- Joins a toy's leg to its foot so that the foot can roll and pitch. Datum: the ankle's axis, in mm.
- Leg: 8.4 wide, 8 thick fore and aft, reaching 4.2 below the axis. It rolls 7 degrees each way on a 2 mm pin, 12 long, running fore and aft.
- A rubber pad, 9.7 by 7 and 3 thick, lies under the leg with its underside 6.6 below the axis.
- Foot: its middle is 2.5 outboard of the axis. Two cheeks stand 9.1 to 10.5 either side of that middle, with seats 4.05 wide at axis height. The foot pitches 10.7 degrees each way.
- Two coil springs stand in the foot, 11.5 ahead and behind, on the foot's middle line. Inside width 4.5; tops 3 below the axis; up to 8.8 N each.
- Pull on the leg: 66.8 N.
- 400,000 a year.

Both axes have to cross at one height, so the leg's pin passes through a cup and the cup itself pitches on two trunnions. The cup is 12.6 by 12 mm outside, with a well of 9.8 by 8.4 mm: room for the leg to roll, and a floor 1.5 mm thick for the pad.

The trunnions are 3.8 mm across. The leg stands off the foot's middle, so the inner one takes 63 per cent of the pull, 42 N, about 1 mm from its root: 42 × 1/5.4 = 8 MPa. On the outer side a bar bridges the gap from cup to cheek.

An arm 6 mm wide and 1.8 mm thick reaches over each spring, with a peg to centre it. At 8.8 N it sees 8.8 × 5.5/3.2 = 15 MPa. Acetal suits both the bearings and these thin arms. The pin's holes are 1.95 mm, a press.

The part in OpenSCAD (millimetres):

```openscad
// Ankle cross. The leg rolls on a pin in its well; the cross pitches on its trunnions in the foot, with an arm on each spring. Drawn upright with the ankle's axis at x = 0, z = 22; x points outboard.

$fn = 96;
eps = 0.01;

PIN_PRESS = 1.95;
ANKLE_Z = 22;
ANKLE_X = -2.5;
HIP_PIN_L = 12;
CROSS = [12.6, HIP_PIN_L];
CROSS_WELL = [9.8, 8.4];
CROSS_TOP_Z = 24.3;
CROSS_FLOOR_T = 1.5;
CROSS_ARM_W = 6;
CROSS_ARM_Z = [19, 20.8];
TRUNNION_D = 3.8;
TRUNNION_X = [8.8, 10.8];
PAD_Z = 15.4;
// one ahead of the ankle and one behind it
ANKLE_SPRING_D = 5.7;
ANKLE_SPRING_WIRE = 0.6;
ANKLE_SPRING_Y = 11.5;

middle = -ANKLE_X;
x0 = TRUNNION_X[0];
x1 = TRUNNION_X[1];
under = CROSS_ARM_Z[0];
top = CROSS_ARM_Z[1];

module obround(w, h) {
    r = min(w, h) / 2 - 0.1;
    offset(r = r) square([w - 2 * r, h - 2 * r], center = true);
}

// A rounded block from z0, narrowing toward z1 by its draft.
module prism(size, r, z0, z1, draft) {
    h = abs(z1 - z0);
    translate([0, 0, z0])
        mirror([0, 0, z1 < z0 ? 1 : 0])
            hull()
                for (x = [-1, 1], y = [-1, 1])
                    translate([x * (size[0] / 2 - r), y * (size[1] / 2 - r), 0])
                        cylinder(h = h, r1 = r, r2 = r - h * tan(draft));
}

module ankle_core() {
    translate([0, 0, ANKLE_Z])
        rotate([90, 0, 0])
            cylinder(d = PIN_PRESS, h = HIP_PIN_L + 2, center = true);
}

module spring_peg(h) {
    r = (ANKLE_SPRING_D - 2 * ANKLE_SPRING_WIRE - 0.2) / 2;
    mirror([0, 0, 1]) cylinder(h = h, r1 = r, r2 = r - h * tan(6));
}

module trunnion(h, chamfer = 0.3) {
    hull() {
        cylinder(d = TRUNNION_D, h = h - chamfer);
        cylinder(d = TRUNNION_D - 2 * chamfer, h = h);
    }
}

difference() {
    union() {
        hull()
            for (z = [CROSS_TOP_Z, PAD_Z - CROSS_FLOOR_T])
                prism(CROSS, 1, ANKLE_Z, z, 0.6);

        translate([middle, 0, under])
            linear_extrude(top - under)
                obround(CROSS_ARM_W, 2 * ANKLE_SPRING_Y + CROSS_ARM_W);

        for (k = [1, -1])
            translate([middle, k * ANKLE_SPRING_Y, under])
                spring_peg(1.6);

        // reaches across to the outer cheek
        translate([0, 0, ANKLE_Z])
            rotate([90, 0, 90])
                linear_extrude(middle + x0)
                    obround(TRUNNION_D + 2.4, TRUNNION_D + 0.2);

        for (k = [1, -1])
            translate([middle + k * (x0 - 1), 0, ANKLE_Z])
                rotate([0, k * 90, 0])
                    trunnion(x1 - x0 + 1);
    }

    prism(CROSS_WELL, 0.3, PAD_Z, CROSS_TOP_Z + eps, -0.6);
    ankle_core();
}
```
